- Job: the fixed internal gear for all four planetary stages of an actuator; it reacts 14 Nm.
- z runs forward from its rear face, on the output axis.
- Planets, module 0.5, 20°: 27 teeth on an 11.25 mm orbit radius, z 2.4 to 6.4; 26 on 11.5, z 9.9 to 13.9; 24 on 12, z 17.4 to 23.4; 24 on 12, z 27.9 to 37.9. The foremost set has three planets, and each loads a tooth with 195 N.
- Loose washers of 34.6 mm lie between the stages.
- Rear: an adapter with a 35.14 mm pilot, 2 mm long, presses on the face.
- Front: an aluminium flange with a 41 mm socket, its floor at z 38.5. Four slots, 16 mm wide on the x and y axes, go on to z 41.5.
- Four 3 mm studs pass at (±16.4, ±16.4).
- Greased for life. 2,000 a year.

Every planet's orbit and tooth count leads to the same 72 teeth, so one gear serves all stages and one pass of the broach cuts it. I turn it from 42CrMo4 tube, 40.94 mm outside and 41.3 mm long. Outside the tooth roots 1.85 mm of wall remains, and the studs stay clear.

The bore over the tooth tips is 35.2 mm. It centres the adapter's pilot and lets the washers through.

At the front, four tongues 15.94 mm wide and 2.8 mm long drop into the flange's slots with 0.06 mm of play. At 14 Nm each pushes with about 195 N on 5 mm² of flank, some 39 MPa, which the aluminium stands. The shoulders between them rest on the socket's floor, so the studs clamp the ring there and the tongue ends stay 0.2 mm free.

The last 3.1 mm is bored to 37.6 mm, past the roots, since no planet runs there.

The part in CadQuery (millimetres):

```python
"""Ring gear."""

import math
import cadquery as cq

SLIP = 0.06
BREAK = 0.3
MODULE, PRESSURE_ANGLE, RING_TEETH, RING_LASH = 0.5, 20, 72, 0.04
GEARS_AT = 65
RING_D, RING_TIP_D, RING_ROOM_D, RING_ROOM_L = 41, 35.2, 37.6, 3.1
TONGUE_W, TONGUE_L = 16, 2.8
HORNS_AT = 99
SOCKET_L = 2.5
ADAPTER_PILOT_L = 2
RING_AT = GEARS_AT - ADAPTER_PILOT_L
RING_L = HORNS_AT + SOCKET_L - RING_AT + TONGUE_L


def turned(profile):
    """Revolves a closed profile of (diameter, z) about Z."""
    points = [(d / 2, z) for d, z in profile]
    return cq.Workplane("XZ").polyline(points).close().revolve(360, (0, 0, 0), (0, 1, 0))


def rim(d, z0, z1, edge=BREAK):
    """An outside diameter with both edges broken, as part of a profile."""
    return [(d - 2 * edge, z0), (d, z0 + edge), (d, z1 - edge), (d - 2 * edge, z1)]


def tooth_flanks(teeth, root_d, tip_d, thicker):
    """For each tooth, its two involute flanks as points from root to tip; the first tooth points along +X."""
    pitch_r, angle = MODULE * teeth / 2, math.radians(PRESSURE_ANGLE)
    base_r = pitch_r * math.cos(angle)
    involute = lambda a: math.tan(a) - a
    half = lambda r: (math.pi * MODULE / 2 + thicker) / (2 * pitch_r) + involute(angle) - involute(math.acos(base_r / r))
    start = root_d / 2
    radii = [start, start + 0.4 * (tip_d / 2 - start), tip_d / 2]
    point = lambda r, a: (r * math.cos(a), r * math.sin(a))
    return [[[point(r, 2 * math.pi * k / teeth + side * half(r)) for r in radii] for side in (-1, 1)] for k in range(teeth)]


def toothed(teeth, root_d, tip_d, thicker):
    flanks = tooth_flanks(teeth, root_d, tip_d, thicker)
    outline = cq.Workplane("XY").moveTo(*flanks[0][0][0])
    for k, (rising, falling) in enumerate(flanks):
        if k > 0:
            outline = outline.lineTo(*rising[0])
        outline = (
            outline.threePointArc(rising[1], rising[2])
            .lineTo(*falling[2])
            .threePointArc(falling[1], falling[0])
        )
    return outline.close()


RING_GAPS = dict(teeth=RING_TEETH, root_d=RING_TIP_D - 0.2, tip_d=MODULE * (RING_TEETH + 2.5), thicker=RING_LASH)
RING_INSIDE = [
    (RING_ROOM_D, RING_L),
    (RING_ROOM_D, RING_L - RING_ROOM_L),
    (RING_TIP_D, RING_L - RING_ROOM_L),
    (RING_TIP_D, 0.5),
    (RING_TIP_D + 1, 0),
]

# Four corner blocks leave the tongues standing between them
CORNER_PITCH = TONGUE_W - SLIP + RING_D
corners = (
    cq.Workplane("XY", origin=(0, 0, RING_L))
    .rarray(CORNER_PITCH, CORNER_PITCH, 2, 2)
    .rect(RING_D, RING_D)
    .extrude(-TONGUE_L)
)

ring = (
    turned(rim(RING_D - SLIP, 0, RING_L) + RING_INSIDE)
    .cut(toothed(**RING_GAPS).extrude(RING_L))
    .cut(corners)
)

result = ring
```
